We need the ground runner for a spraying drone's landing gear. It joins a front and a rear foot on each side, so each of the 300 machines a year takes two.

The feet are clamp shells with a 20 mm bore, centred 155 mm either side of the runner's middle. Each has two M4 bolts crossing the bore, all four parallel, 32 mm either side of the foot's centre. The outermost supporting ribs are 205 mm from the middle, and the feet close 240 mm from it. The innermost supporting ribs of the two feet are 194 mm apart. The feet themselves touch the ground, so the runner normally hangs clear.

Worst case is a hard landing, at twice the weight of a 31.4 kg machine, with a stone under the middle of one runner: about 310 N. It gets mud, fertiliser and rinse water, and every gram costs flight time.

A straight tube does the whole job, so I saw it from stock and drill it in a jig, with no bends or welds. Its outside is 20 mm to suit the feet. It is 420 mm long, so each end runs about 5 mm past the outermost rib.

The wall follows from the stone. With 310 N in the middle of a 194 mm span, the moment is 310 x 194 / 4 = 15 N m. A 20 x 1.2 mm tube has a section modulus of 314 mm³, so the stress is 48 MPa. 6061-T6 yields at about 276 MPa, and the margin allows for dents.

Four 4.5 mm cross holes, 123 and 187 mm either side of the middle, take the feet's bolts. They lock the tube against sliding and turning, and all of them lie inside the feet, away from the highest bending. The tube is anodised against fertiliser.

The part in build123d (millimetres):

```python
"""Skid."""

from math import radians, tan
from build123d import *

CLEAR = {3: 3.4, 4: 4.5, 5: 5.5}     # clearance holes
LEG_Y = 155
SKID_D = 20
SKID_LENGTH = 420
GEAR_WALL = 1.2
FOOT_BOLT_X = 32
CUT = Mode.SUBTRACT
X = Vector(1, 0, 0)


def rod(at, along, d, length, mode=Mode.ADD, draft=0):
    """A round feature that starts at a point; with draft it narrows on its way."""
    plane = Plane(at, z_dir=along)
    far = d / 2 - length * tan(radians(draft))
    add(Solid.make_cone(d / 2, far, length, plane) if draft else Solid.make_cylinder(d / 2, length, plane), mode=mode)


def hole(at, along, d, depth, draft=0):
    rod(at, along, d, depth, CUT, draft)


def cross_hole(at, along, d, reach=60):
    hole(Vector(at) - along * reach, along, d, 2 * reach)


SKID_HOLES = [side * LEG_Y + x for side in (1, -1) for x in (FOOT_BOLT_X, -FOOT_BOLT_X)]

with BuildPart() as part:
    with BuildSketch(Plane.XZ):
        Circle(SKID_D / 2)
        Circle(SKID_D / 2 - GEAR_WALL, mode=CUT)
    extrude(amount=SKID_LENGTH / 2, both=True)
    for y in SKID_HOLES:
        cross_hole((0, y, 0), X, CLEAR[4])

result = part.part
```
